Each robot runs on six of these, inside its two rubber tracks; that makes 360 a year. The tyre carries the machine and also drives the track, by friction alone, with up to 45 Nm.

The rim comes apart into two halves. Closed, it has a seat 148 mm in diameter and 42 mm wide, between lips 158 mm in diameter and 4 mm thick. Outside, the tyre runs at 204 mm in diameter. Steel guides on the track pass on both sides, 57 mm apart. Two rows of rivet heads, 7 mm wide and 2.4 mm high, stand out of the track's inner face, 13 mm either side of the middle.

The tight track pulls an end wheel with 600 N, and crossing a kerb puts about 500 N on one wheel. Mud, rain, -10 to 40 °C. Weight counts, and the mould must stay plain.

Grip and cushioning both ask for natural rubber, pressed in a two-part mould. A pneumatic tyre could puncture at the worst moment, so this one is airless.

Solid rubber would be heavy. I leave 24 pockets, 49 mm deep and open on the hull side only, which save about 0.23 kg a tyre. Walls of about 6 mm between them carry the load like spokes, and the closed side faces outward. The pockets taper by 0.8 mm a side, so the cores draw out.

The tread is 56 mm wide, with 0.5 mm to each guide. Two grooves, 3.5 mm deep, let the rivet heads pass without touching. They are undercuts, so the mould needs two slides.

The tyre must not creep on its rim. It is moulded 4 mm under the seat's diameter and stretched on, and its foot is 43 mm wide where the lips leave 42, so closing the rim clamps it.

The stretch also swells the tread. Rubber keeps its volume, so 2 mm more radius at the foot gives about 2 x 72 / 102 = 1.4 mm at the tread. Moulded at 204 mm, the tyre would run at about 207 mm on its rim, 3 mm too large, and take some 9 mm out of the track's slack. So I mould the tread at 201 mm, where the swell is again 1.4 mm in radius, and on its rim it runs at about 204 mm. The pockets stop short enough to leave 3.5 mm of rubber under the grooves.

The part in CadQuery (millimetres):

```python
"""Tyre."""

import cadquery as cq

TYRE_D = 204  # on its rim
TYRE_W = 56
RIM_D = 148
LIP_D = 158
TYRE_STRETCH = 4  # the tyre is moulded so much under its rim, and clamped between the lips
TREAD_SWELL = 3  # the stretch adds so much to the tread's diameter, which is moulded smaller to suit
TYRE_CELLS = 24
RIVET_Y = 13


def turned(profile):
    """Revolves (diameter, z) about z."""
    return cq.Workplane("XZ").polyline([(d / 2, z) for d, z in profile]).close().revolve(360, (0, 0, 0), (0, 1, 0))


def tyre_cells():  # open toward the hull
    mouth = cq.Sketch().rect(12.5, 17).vertices().fillet(4)
    floor = cq.Sketch().rect(10.9, 15.4).vertices().fillet(3.2)
    cell = (
        cq.Workplane("XY", origin=(0, 0, -TYRE_W / 2))
        .placeSketch(mouth, floor.moved(cq.Location(cq.Vector(0, 0, TYRE_W - 7))))
        .loft(ruled=True)
        .translate((0, 0, 0))
    )
    return cq.Workplane("XY").polarArray(87.25, 0, 360, TYRE_CELLS).eachpoint(lambda loc: cell.val().moved(loc))


r, w, bead, lip = (TYRE_D - TREAD_SWELL) / 2, TYRE_W / 2, (RIM_D - TYRE_STRETCH) / 2, (LIP_D - TYRE_STRETCH) / 2
half = [(bead, 21.5), (lip, 21.5), (lip, w), (r, w), (r, RIVET_Y + 5), (r - 3.5, RIVET_Y + 3), (r - 3.5, RIVET_Y - 3), (r, RIVET_Y - 5)]
tyre = turned([(2 * x, z) for x, z in half + [(x, -z) for x, z in half[::-1]]])  # the rivet heads run in the two grooves
tyre = tyre.faces("<Z or >Z").edges(cq.selectors.RadiusNthSelector(0)).fillet(1)
tyre = tyre.faces("<Z or >Z").edges(cq.selectors.RadiusNthSelector(-1)).fillet(6)
tyre = tyre.cut(turned([(172, w), (175, w - 1), (181, w - 1), (184, w)]))  # step in the side wall
result = tyre.cut(tyre_cells())
```
